- Catches fat under the hot plate of a table grill, and shields the plastic floor below from the heater. It is lifted out by hand and washed.
- Must hold at least 1 litre.
- Datum: x = 0 and y = 0 at the middle of the plate's slots from front to back and of the housing's width; z = 0 on the housing's floor.
- It lies on four ribs, 2 mm high, at x = ±50 and ±150.
- Walls of the housing: x = ±216, y = −155 and y = 176, leaning out 1°. Two stops at the right stand at x = 200.7. A block in the middle of the front reaches back to y = −151.7.
- The casting above comes down to z = 25.5; the heater in it runs at about 250 °C.
- Fat falls from slots within x = −192 to 20 and y = ±130, and from the open lid along y = 160.
- 60,000 a year.

The tray must catch drips as far back as y = 160, so it nearly fills the housing: 414 × 326 mm over its flange, set 7 mm to the left and 12.5 mm to the rear. Its opening reaches y = 166.

Aluminium 3003-H14 stands the heat, does not rust and spreads the warmth from the heater. At 0.8 mm it can be blanked, drawn in one stroke and trimmed. Trimming leaves a sharp edge just where the fingers hold the tray, so the edge is brushed off all round, by about 0.2 mm at each corner of the sheet.

The drawing asks for soft shapes. The walls lean 20°, the corners of the opening have a 24 mm radius, and the inside edge of the floor is rounded by about 5 mm, which also makes it easy to wipe. A 9 mm flange stiffens the rim and gives the fingers a hold.

The depth is 18 mm. That gives about 388 × 300 × 18 mm, or 2 litres, twice what is asked, and leaves nearly 5 mm under the casting.

The part in OpenSCAD (millimetres):

```openscad
// Grease tray. The origin is the middle of its underside, which lies at x = -7, y = 12.5, z = 2 in the housing.

$fn = 96;

TRAY_T = 0.8;
TRAY_DEPTH = 18;
TRAY_L = 414;
TRAY_W = 326;
TRAY_FLANGE = 9;
TRAY_R = 24;
TRAY_BRUSH = 0.2;  // brushed off at each corner of the rim's cut edge

RIM_R = TRAY_R + TRAY_FLANGE;

function slope(angle) = tan(angle);

function reverse(list) = [for (i = [len(list) - 1 : -1 : 0]) list[i]];

function arc(centre, r, from, to) =
    let (n = ceil(abs(to - from) / 360 * $fn))
    [for (i = [0 : n])
        let (a = from + (to - from) * i / n)
        centre + r * [cos(a), sin(a)]];

// The tray's lower face (t = 0) or its upper face (t = TRAY_T), from the floor out to the flange,
// as [distance from the corner's axis, height].
function tray_form(t) =
    let (
        top = TRAY_R - t * slope(35),
        floor_edge = top - TRAY_DEPTH * slope(20),
        r_floor = 6 - t,
        r_rim = 4 + t
    )
    concat(
        arc([floor_edge - r_floor * slope(35), t + r_floor], r_floor, -90, -20),
        arc([top + r_rim * slope(35), TRAY_DEPTH + t - r_rim], r_rim, 160, 90)
    );

// Out along the lower face, round the rim's cut edge and back along the upper face.
section = concat(
    tray_form(0),
    arc([RIM_R - TRAY_BRUSH, TRAY_DEPTH + TRAY_BRUSH], TRAY_BRUSH, -90, 0),
    arc([RIM_R - TRAY_BRUSH, TRAY_DEPTH + TRAY_T - TRAY_BRUSH], TRAY_BRUSH, 0, 90),
    reverse(tray_form(TRAY_T))
);

// A rounded rectangle at height z, with corners of radius r about the tray's corner axes.
function ring(r, z) =
    let (
        x = TRAY_L / 2 - RIM_R,
        y = TRAY_W / 2 - RIM_R,
        corners = [[x, y], [-x, y], [-x, -y], [x, -y]]
    )
    [for (q = [0 : 3])
        for (p = arc(corners[q], r, 90 * q, 90 * q + 90))
            [p[0], p[1], z]];

// Sweeps a section round the tray and closes the floor at both of its ends.
module sweep_round(section) {
    rings = [for (p = section) ring(p[0], p[1])];
    n = len(rings[0]);
    last = len(rings) - 1;

    polyhedron(
        points = [for (loop = rings) for (p = loop) p],
        faces = concat(
            [[for (j = [0 : n - 1]) j]],
            [for (i = [0 : last - 1])
                for (j = [0 : n - 1])
                    let (k = (j + 1) % n)
                    [i * n + j, (i + 1) * n + j, (i + 1) * n + k, i * n + k]],
            [[for (j = [n - 1 : -1 : 0]) last * n + j]]
        ),
        convexity = 4
    );
}

sweep_round(section);
```
